Air at up to 6.5 bar drives this piston 8 mm up and down in a 45 H7 bore, against a closing spring of 277 to 398 N. We build 600 a year.

Take heights from the gripper's robot face, with the piston down. It lands on a rim at z 22.5 and, raised, on the roof at z 37.8. The cover's cavity below is 39.4 wide down to z 17, then narrows to 35 at z 14.8; its floor is at z 2.2. The spring, 28.2 outside and 21.8 inside, needs its seat at z 5. A fixed hub, 20.6 across, hangs inside the spring to z 20.4.

The hardened stem is 14 in diameter and guided by its own bush. Its end face is at z 6.5, reduced to 13.6 for 2.2 mm, with a flat 6.1 from the axis facing 90°. It has an M6 thread for a screw from below. Magnetic switches sit outside the bore at 15° and 165°.

The spring needs more height than the stroke leaves above a flat piston, so the piston is a cup, turned from 7075-T6 and anodised. The cup is 33 mm outside with a 2 mm wall, which clears the cavity by 1 mm a side.

The crown is 44.8 mm across. The stem's bush does the guiding, so only the seal touches the bore; its groove is 40.4 mm in diameter and 3.2 mm wide for a 2.62 mm X-ring. The crown is 7.3 mm high, which leaves the 8 mm of travel between the two stops.

An 18 mm hub in the cup centres the stem. It ends at z 12, so it stays 0.4 mm under the fixed hub when raised. A flat in the seat matches the stem's and sets the angle of two 4.1 mm magnet pockets at 15° and 165°. The M6 head is countersunk because there is only 0.3 mm under the cup.

CAD program (CadQuery, mm):

```python
"""Piston."""

from math import cos, radians, sin
import cadquery as cq

PISTON_STROKE = 8
CLEARANCE = {2: 2.2, 2.5: 2.9, 3: 3.4, 4: 4.3, 5: 5.3, 6: 6.6}
LEAD_IN = 0.3
JOINT_Z = 17.5
C_SLOTS = (15, 165)
BORE = 45
ROOF_Z = 37.8
STEM_D = 14
SPIGOT_H = 5
PISTON_PLAY, PISTON_CHAMFER = 0.2, 1.5  # the bush carries the piston, which touches the bore by its seal only
RIM_Z, RIM_TOP = JOINT_Z + SPIGOT_H, ROOF_Z - PISTON_STROKE
PISTON_GROOVE_D, PISTON_GROOVE_W, PISTON_LAND = 40.4, 3.2, 1.2
CUP_D, CUP_Z, CUP_FLOOR, SPRING_SEAT_D = 33, 2.5, 5, 29
HUB_D, HUB_Z, STEM_Z = 18, 12, 6.5
KEY_SEAT_D, KEY_SEAT_L, KEY_SEAT_FLAT, KEY_SEAT_CORNER = 13.8, 2, 6.25, 2.2
PISTON_SINK = 13.6
MAGNET_R = 17.35
MAGNET_HOLE = 4.1
MAGNET_DEPTH = 5.5


def polar(angle, r):
    """The point r from the axis at that angle."""
    a = radians(angle)
    return (r * cos(a), r * sin(a))


def key_seat():
    beyond_flat = (
        cq.Workplane("XY")
        .box(KEY_SEAT_D, KEY_SEAT_D, KEY_SEAT_L, centered=(True, False, False))
        .translate((0, KEY_SEAT_FLAT, STEM_Z))
    )
    return (
        cq.Workplane("XY", origin=(0, 0, STEM_Z))
        .circle(KEY_SEAT_D / 2)
        .extrude(KEY_SEAT_L)
        .cut(beyond_flat)
        .edges("|Z")
        .edges(">Y")
        .fillet(KEY_SEAT_CORNER)
    )


r, groove = (BORE - PISTON_PLAY) / 2, RIM_Z + PISTON_LAND
piston = (
    cq.Workplane("XZ")
    .polyline([
        (0, CUP_Z), (CUP_D / 2 - LEAD_IN, CUP_Z), (CUP_D / 2, CUP_Z + LEAD_IN), (CUP_D / 2, RIM_Z), (r - LEAD_IN, RIM_Z), (r, RIM_Z + LEAD_IN),
        (r, groove), (PISTON_GROOVE_D / 2, groove), (PISTON_GROOVE_D / 2, groove + PISTON_GROOVE_W), (r, groove + PISTON_GROOVE_W),
        (r, RIM_TOP - PISTON_CHAMFER), (r - PISTON_CHAMFER, RIM_TOP), (SPRING_SEAT_D / 2 + LEAD_IN, RIM_TOP), (SPRING_SEAT_D / 2, RIM_TOP - LEAD_IN),
        (SPRING_SEAT_D / 2, CUP_FLOOR), (HUB_D / 2, CUP_FLOOR), (HUB_D / 2, HUB_Z),
        (STEM_D / 2 + LEAD_IN, HUB_Z), (STEM_D / 2, HUB_Z - LEAD_IN), (STEM_D / 2, STEM_Z + KEY_SEAT_L), (0, STEM_Z + KEY_SEAT_L),
    ])
    .close()
    .revolve(360, (0, 0, 0), (0, 1, 0))
    .cut(key_seat())
    .faces("<Z").workplane()
    .cskHole(CLEARANCE[6], PISTON_SINK, 90)
    .faces(">Z").workplane()
    .pushPoints([polar(angle, MAGNET_R) for angle in C_SLOTS])
    .hole(MAGNET_HOLE, MAGNET_DEPTH)
)

result = piston
```
